A servo arm turns the steering link of a small car. Heights are from the end of the servo's shaft, which has a 25-tooth spline, 5.9 mm over the tips and 5.4 mm at the roots, 3.3 mm long. The arm should push on by hand; a 2.6 mm screw with a head up to 5 mm across then holds it. The link bolts to it with a 2.3 mm self-tapping screw, at 13 or 17 mm from the shaft. At stall the link pulls 43.5 N at the outer hole. The servo's top lies 3.5 mm below the shaft's end out to 5.1 mm radius, 4.2 mm below out to 6.6 mm, and 5.9 mm below beyond that. There is 4.8 mm free above. It gets wet and muddy, and 100,000 are needed a year.

At stall the spline passes 0.74 N m: about 264 N at its teeth, spread over 25 flanks that touch over about 0.2 x 2.4 mm each, or some 22 MPa. PA6-GF30 carries that, and injection moulding forms the fine socket in one shot.

The socket is 0.01 mm tight and bears on the flanks alone. Its tips and roots are relieved, so it centres yet still goes on by hand. A chamfered mouth leads it in.

The arm is a plate 2.0 mm thick and 7.8 mm wide. At the hub's edge the pull has a lever of 13.1 mm: 570 N mm on a section modulus of 20 mm³, or 28 MPa even without the rib below. A 3 mm rib joins the hub to a deep boss round both 1.9 mm holes, so the link's screw has 6.5 mm to bite into. The boss ends 3.9 mm below the shaft's end, 2 mm clear of the servo. A 5.2 mm counterbore sinks the screw's head.

CAD program (build123d, mm):

```python
"""Horn."""

from math import cos, radians, sin, tan
from build123d import *

DRAFT = 0.5
LEAD_IN = 0.2
ENTRY = 0.3
EDGE_R = 0.2
SPLINE_D = 5.9
SPLINE_ROOT = 5.4
SPLINE_TEETH = 25
HORN_W = 7.8
HORN_REACH = 20
HORN_T = 2.0
HORN_TOP = 2.6
HORN_HOLES, HORN_HOLE_D = (13, 17), 1.9
SOCKET_DEPTH, HORN_BOSS_W, HORN_BOSS_H = 3.0, 5.5, 4.5
SPLINE_PRESS, SPLINE_RELIEF = 0.01, 0.08  # the socket bears on the flanks alone
HORN_RIB_T, HORN_RIB_H, COUNTERBORE_D, COUNTERBORE_H, HORN_SCREW_HOLE = 3.0, 2.6, 5.2, 1.7, 2.9
ON_BASE = (Align.CENTER, Align.CENTER, Align.MIN)
HANGING = (Align.CENTER, Align.CENTER, Align.MAX)


def level(z):
    return Plane.XY.offset(z)


def lean(height, angle=DRAFT):
    return height * tan(radians(angle))


def spline_outline(z, less=0, relief=0, turn=0):
    """The 25T servo spline with a tooth at turn: smaller by less on the diameter, and with tips and roots moved out along the flanks by relief."""
    step, tip = 360 / SPLINE_TEETH, SPLINE_D - 0.02
    half = lambda d: 0.1 + 0.32 * (tip - d) / (tip - SPLINE_ROOT)  # a tooth's half width, in pitches
    tip_d, root_d = tip + relief, SPLINE_ROOT + relief
    tooth = ((tip_d, -half(tip_d)), (tip_d, half(tip_d)), (root_d, half(root_d)), (root_d, 1 - half(root_d)))
    corners = [((d - less) / 2, turn + (k + share) * step) for k in range(SPLINE_TEETH) for d, share in tooth]
    with BuildSketch(level(z)) as outline:
        Polygon([(r * cos(radians(a)), r * sin(radians(a))) for r, a in corners], align=None)
    return outline.sketch


under = HORN_TOP - HORN_T
with BuildPart() as horn:
    with BuildSketch(level(under)):
        with Locations(((HORN_REACH - HORN_W / 2) / 2, 0)):
            SlotOverall(HORN_REACH + HORN_W / 2, HORN_W)
    extrude(amount=HORN_T)
    with Locations((0, 0, under)):
        Cone(HORN_W / 2 - lean(under + SOCKET_DEPTH, 2 * DRAFT), HORN_W / 2, under + SOCKET_DEPTH, align=HANGING)
        Box(HORN_HOLES[0], HORN_RIB_T, HORN_RIB_H, align=(Align.MIN, Align.CENTER, Align.MAX))
    with BuildSketch(level(under)):
        with Locations((sum(HORN_HOLES) / 2, 0)):
            SlotCenterToCenter(HORN_HOLES[1] - HORN_HOLES[0], HORN_BOSS_W)
    extrude(amount=-HORN_BOSS_H, taper=2 * DRAFT)
    fillet(horn.edges().group_by(Axis.Z)[0], EDGE_R)
    extrude(spline_outline(0, SPLINE_PRESS, SPLINE_RELIEF), -SOCKET_DEPTH, mode=Mode.SUBTRACT)
    with Locations((0, 0, -SOCKET_DEPTH)):  # lead-in
        Cone(SPLINE_D / 2 + LEAD_IN, SPLINE_D / 2 - ENTRY, LEAD_IN + ENTRY, align=ON_BASE, mode=Mode.SUBTRACT)
    with Locations((0, 0, HORN_TOP)):
        CounterBoreHole(HORN_SCREW_HOLE / 2, COUNTERBORE_D / 2, COUNTERBORE_H)
    with Locations(*[(x, 0, HORN_TOP) for x in HORN_HOLES]):
        Hole(HORN_HOLE_D / 2)

result = horn.part
```
